Between the top edge of a swivelling door and the yoke arm above it there is a gap of 7 mm, and this part fills it together with a wave spring, which keeps the door down on its lower bearing. Both sit round an upright 7.95 mm pin: the part rests on a flat aluminium face 20 mm wide with a bronze bush of 10 mm outside diameter at its centre, and the spring, 8.4 mm inside and 16 outside, lies on top of it, with a free height of 1.5 mm, a solid height of 0.5 mm and a rate of 50 N/mm. The door turns about 5° each way under the spring at up to about 60 °C, nobody oils it, and 100 a year are needed.

Length is what matters in this ring, because it sets the spring's force. Below 5.5 mm the spring would lie loose in the 7 mm gap, and above 6.5 mm it would be pressed solid. At 6.3 mm it works at a height of 0.7 mm and pushes with (1.5 - 0.7) × 50 = 40 N, with 0.2 mm left before it is solid. Both ends are faced, to hold that length and keep them square to the pin.

The outside diameter is 19 mm. The whole spring therefore lies on the ring, which stays within the 20 mm face below and reaches well past the bush onto the aluminium. The bore is 8.2 mm, so the ring slides freely over the pin and leaves the guiding to the bush.

It is turned from stainless steel 304. The spring's steel edge rubs on it whenever the door swivels, and would wear the softer aluminium; without oil, plain steel could rust there.

The model, in CadQuery:

```python
"""Pivot collar."""

import cadquery as cq

WAVE_GAP = 0.7
EASY = 0.2
PIN_D = 8
PIVOT_BEARING = (19, 7)


def make_sleeve(bore, d, length):
    return cq.Workplane("XY").circle(d / 2).circle(bore / 2).extrude(length)


def make_pivot_collar():
    return make_sleeve(PIN_D + EASY, PIVOT_BEARING[0], PIVOT_BEARING[1] - WAVE_GAP)


result = make_pivot_collar()
```
